Over the gears of an electric prosthetic hand lies a cover that also carries the outer ends of three shafts. Places are from the hub axis, heights from the gear case's face: a flanged bearing 9 x 4 mm (flange 10.3 x 1, on the gear side) at (0, 0), its outer face 5 mm up and loaded with 180 N; one of 10 x 4 mm (flange 11.5 x 1) at (0, 21), 4 mm up; a 5 mm thumb post at (-23.2, -15.1), 4 mm high, with an 11.6 mm cup washer screwed on its end; two 2 mm dowels, 2 mm high, at (15, 21.5) and (17.9, -3); and M2.5 screws at (-11.7, 17.3), (13.6, 13.3), (10.2, -14.9) and (-21.2, -4.4). The head of the knuckle axle, 9.5 mm across, turns beside the cover at (-17.5, 24) and reaches 2.3 mm up. A clutch nut, 16 mm over its corners, turns under the first bearing and may rise to 0.9 mm; 600 covers a year are needed, and a fitter must be able to lift them off by hand.

The two bearings must line up with shafts held elsewhere, so their seats and the dowel holes are milled from the inside in one set-up. The loads are modest and 6061 is enough, anodised.

The plate is 4 mm thick, level with the post's end. Both flanges are sunk from inside, 2.1 mm at the hub and 1.1 mm at the other bearing, so neither bearing can leave outward. The hub's seat keeps 1.6 mm of straight bore: 180 N / (9 x 1.6 mm) = 12.5 MPa. The bearings slide in their seats, and the cover comes off without a puller.

A pocket 3 mm deep lightens the plate to a 1 mm skin, and a 13 mm boss stays round the hub's seat. Together with the sunk seat, the pocket gives the clutch nut its room. The screw heads sit in counterbores 1.8 mm deep. The dowel holes are blind, so nothing shows outside.

The model, in FreeCAD:

```python
"""Side cover."""

import FreeCAD as App
import Part
from FreeCAD import Vector
from math import asin, atan2, cos, degrees, dist, radians, sin


def polar(r, angle, about=(0, 0)):
    return (about[0] + r * cos(radians(angle)), about[1] + r * sin(radians(angle)))


LEAD_IN = 0.3
SLIP = 0.01
FAST_MODULE, PINION_TEETH, WHEEL_TEETH = 0.5, 24, 60
SLOW_MODULE = 0.7
SHAFT_TEETH = 11
SECTOR_TEETH = 68
THUMB_BEARING = 213
HUB = (0, 0)
MOTOR = (0, FAST_MODULE * (PINION_TEETH + WHEEL_TEETH) / 2)
THUMB = polar(SLOW_MODULE * (SHAFT_TEETH + SECTOR_TEETH) / 2, THUMB_BEARING)
KNUCKLE = (-17.5, 24)


def heading(a, b):
    return degrees(atan2(b[1] - a[1], b[0] - a[0]))


COVER_T = 4
COVER_EDGE = 0.4
HUB_BEARING, PINION_BEARING = (4, 9, 4), (3, 10, 4)  # F684ZZ and F623ZZ: bore, outside, width
PINION_FLANGE_D = 11.5
BEARING_FLANGE_T = 1
END_PLAY = 0.1
HUB_BEARING_Y = -1  # it stands proud of the cover, and leaves the clutch nut its travel
LONG_SCREWS, SHORT_SCREW = [(-11.7, 17.3), (13.6, 13.3), (10.2, -14.9)], (-21.2, -4.4)
COVER_HOLE = 2.7
COVER_SINK = 5.3
COVER_SINK_DEEP = 1.8
DOWELS = [(15, 21.5), (17.9, -3)]
DOWEL_D = 2
COVER_DOWEL_DEEP = 2.5
CROWN_R = 10.8
CASE_BACK = [(-6.5, -19, 4), (*LONG_SCREWS[2], 3.6), (14.2, -1.5, 6.8), (14.5, 19, 6.8), (*MOTOR, CROWN_R)]
COVER_POCKET = [(17.2, 2.2, 2.4), (17.3, 8, 2.4), (*LONG_SCREWS[1], -3.7), (9.7, 24, 2.6), (*MOTOR, -7.2), (-11.5, 11, 2.4), (*HUB, 15.2),
                (-6.5, -19, 2.4), (4, -16.3, 2.4), (*LONG_SCREWS[2], -3.7), (13.4, -9.3, 2.4), (*DOWELS[1], -2.6)]
COVER_BOSS_D, COVER_POCKET_DEEP = 13, 3
COVER_SEATS = (HUB, HUB_BEARING[1], COVER_BOSS_D + 2, HUB_BEARING_Y), (MOTOR, PINION_BEARING[1], PINION_FLANGE_D + 0.2, 0)  # place, seat, room for the flange, bearing's face
THUMB_AXLE_D = 5
CUP_D = 11.6


def belt(*circles):
    """The outline of a belt laid anticlockwise round circles (x, y, r); a negative r is a hollow."""
    runs = []
    for (x, y, r), (u, v, s) in zip(circles, circles[1:] + circles[:1]):
        way = heading((x, y), (u, v)) - degrees(asin((s - r) / dist((x, y), (u, v))))
        runs.append((polar(r, way - 90, (x, y)), polar(s, way - 90, (u, v)), way))
    edges = []
    for (start, end, way), (onward, _, next_way), (u, v, s) in zip(runs, runs[1:] + runs[:1], circles[1:] + circles[:1]):
        turn = (next_way - way) % 360 if s > 0 else -((way - next_way) % 360)
        middle = polar(s, way - 90 + turn / 2, (u, v))
        edges.append(Part.LineSegment(Vector(*start, 0), Vector(*end, 0)).toShape())
        edges.append(Part.Arc(Vector(*end, 0), Vector(*middle, 0), Vector(*onward, 0)).toShape())
    return Part.Face(Part.Wire(edges))


def seat(d, at, z, deep):
    """A bore with its lead-in, going up from z."""
    lead_in = Part.makeCone(d / 2 + LEAD_IN, d / 2, LEAD_IN, Vector(*at, z))
    bore = Part.makeCylinder(d / 2, deep - LEAD_IN, Vector(*at, z + LEAD_IN))
    return lead_in.fuse(bore)


def cover_outline():
    return belt(*CASE_BACK, (*KNUCKLE, -5.3), (*LONG_SCREWS[0], 3.5), (*SHORT_SCREW, 3.5), (-28, -6.5, -3), (*THUMB, CUP_D / 2), (-14, -28, -7))


def cover_pocket():
    pocket = belt(*COVER_POCKET).extrude(Vector(0, 0, COVER_POCKET_DEEP))
    return pocket.cut(Part.makeCylinder(COVER_BOSS_D / 2, COVER_POCKET_DEEP))


def flange_deep(y):
    """How far the cover is sunk from inside for a bearing as wide as the cover is thick, whose outer face lies y below the cover's outer face (negative: proud of it)."""
    return BEARING_FLANGE_T + END_PLAY - y


cover = cover_outline().extrude(Vector(0, 0, COVER_T))
cover = cover.makeChamfer(COVER_EDGE, [e for e in cover.Edges if e.CenterOfMass.z > COVER_T - 0.001])
cover = cover.cut(cover_pocket())
for at in [*LONG_SCREWS, SHORT_SCREW]:
    sink_z = COVER_T - COVER_SINK_DEEP
    hole = Part.makeCylinder(COVER_HOLE / 2, sink_z, Vector(*at, 0))
    sink = Part.makeCylinder(COVER_SINK / 2, COVER_SINK_DEEP, Vector(*at, sink_z))
    cover = cover.cut(hole.fuse(sink))
for at, d, room, y in COVER_SEATS:
    deep = flange_deep(y)
    cover = cover.cut(Part.makeCylinder(room / 2, deep, Vector(*at, 0)))
    cover = cover.cut(seat(d, at, deep, COVER_T - deep))
cover = cover.cut(seat(THUMB_AXLE_D, THUMB, 0, COVER_T))
for at in DOWELS:
    cover = cover.cut(seat(DOWEL_D + SLIP, at, 0, COVER_DOWEL_DEEP))

result = cover.removeSplitter()
Part.show(result)
```
